An electric helicopter's rotor is driven by a steel pinion: 13 teeth, module 1, 20°, profile shift +0.35, teeth cut 0.08 mm thin for backlash. Its axis is fixed 70 mm from the mast in an aluminium frame. Design the large gear that it drives. It runs dry and open, at 1,600 rpm, with 8 N m in hover and about 20 in short bursts, from -10 up to 70 °C beside the motor. It may be a wearing part.

Heights are from the top face of the hub's flange. The flange is 59 mm across with four M3 threads on a 52 mm circle, and a 45 mm spigot rises 9.5 mm from it. The pinion's teeth reach from 5.5 below to 20.5 above. A bearing plate lies 8 below. A 44 mm flange turns 10 above, and a 98 mm gear 14 above. A 22 mm pinion, its axis 58 mm from the mast, turns 13 above. We build 25 a year.

The centres fix the tooth count: 2 × 70 - 13 = 127. Acetal runs dry against steel and is light. The blank is turned, drilled and then hobbed.

The pinion's shift asks for -0.35 here. Acetal also grows more than the aluminium frame, by about 0.28 mm of radius from 20 to 70 °C, so I cut the teeth another 0.15 mm deeper. That leaves about 0.07 mm of backlash when hot. The outside diameter is 128 mm.

The face is 16 mm wide, from 4.5 below the flange face to 11.5 above, all within the pinion. In hover the root stress is about 28 MPa; bursts reach about 70, more than acetal bears for long. Besides wearing, the teeth will in time crack at the root and strip, and the rotor then loses its drive in flight. So the roots must be looked over before each flight, and the gear changed at the first crack, and after 25 hours at the latest. That is 2.4 million turns, my first figure and not a proven life; a crack found sooner shortens it for every gear. The bursts use up that life far faster than hover does, and a tooth may crack and strip within one flight. So before the first flight a gear must run on a tied-down helicopter, at 70 °C and with the bursts, until a tooth cracks, and no gear may fly for more than a quarter of that time.

A 5 mm web sits on the flange, centred by a 45.05 mm bore, with four screw holes. Eight 18 mm holes lighten it. The rim is hollow to 112 mm on both sides, so it passes round the 44 mm flange above.

The part in CadQuery (millimetres):

```python
"""Main gear. Its underside is z = 0; the top face of the hub's flange is at z = 4.5."""

import math
import cadquery as cq

CLEAR = {2: 2.4, 3: 3.4, 4: 4.5, 5: 5.3}  # clearance holes
BACKLASH = 0.08  # off each tooth, in modules
MAIN_TEETH = 127
PINION_SHIFT = 0.35
HEAT_ROOM = 0.15  # the teeth are cut this much deeper, since acetal grows more than the frame when warm
MAIN_SHIFT = -PINION_SHIFT - HEAT_ROOM
GEAR_PCD = 52
GEAR_SPIGOT = 45
MAIN_GEAR_Z = 631.5
WEB_Z = 636
MAIN_FACE = 16
WEB_T = 5


def polar(radius, angle):
    return radius * math.cos(math.radians(angle)), radius * math.sin(math.radians(angle))


def flank(teeth, module, shift=0, backlash=BACKLASH):
    """Radius and half angle of a 20 degree involute tooth, from root to tip."""
    pitch, angle = teeth * module / 2, math.radians(20)
    base, root, tip = pitch * math.cos(angle), pitch - (1.25 - shift) * module, pitch + (1 + shift) * module

    def involute(r):
        a = math.acos(min(base / r, 1))
        return math.tan(a) - a

    half = (math.pi / 2 + 2 * shift * math.tan(angle) - backlash) / teeth + involute(pitch)
    low = max(base, root + 0.25 * module)
    foot = (root, math.degrees(half - involute(low) + 0.15 * module / root))
    return [foot, *((r, math.degrees(half - involute(r))) for r in (low, (low + tip) / 2, tip))]


def gear_outline(teeth, module=1, shift=0):
    """A spur gear with a tooth on +X."""
    side, step = flank(teeth, module, shift), 360 / teeth
    outline = cq.Workplane("XY")
    for k in range(teeth):
        up = [polar(r, k * step - a) for r, a in side]
        down = [polar(r, k * step + a) for r, a in side[::-1]]
        outline = outline.lineTo(*up[0]) if k else outline.moveTo(*up[0])
        outline = (
            outline.lineTo(*up[1])
            .threePointArc(up[2], up[3])
            .lineTo(*down[0])
            .threePointArc(down[1], down[2])
            .lineTo(*down[3])
        )
    return outline.close()


web = WEB_Z + WEB_T - MAIN_GEAR_Z
lower_recess = cq.Workplane("XY").circle(112 / 2).extrude(web - WEB_T)
upper_recess = cq.Workplane("XY", origin=(0, 0, web)).circle(112 / 2).extrude(MAIN_FACE - web)

gear = (
    gear_outline(MAIN_TEETH, shift=MAIN_SHIFT)
    .extrude(MAIN_FACE)
    .cut(lower_recess)
    .cut(upper_recess)
    .copyWorkplane(cq.Workplane("XY", origin=(0, 0, web)))
    .pushPoints([(0, 0)])
    .hole(GEAR_SPIGOT + 0.05)
    .polarArray(GEAR_PCD / 2, 45, 360, 4)
    .hole(CLEAR[3])
    .polarArray(86 / 2, 0, 360, 8)
    .hole(18)
)

result = gear
```
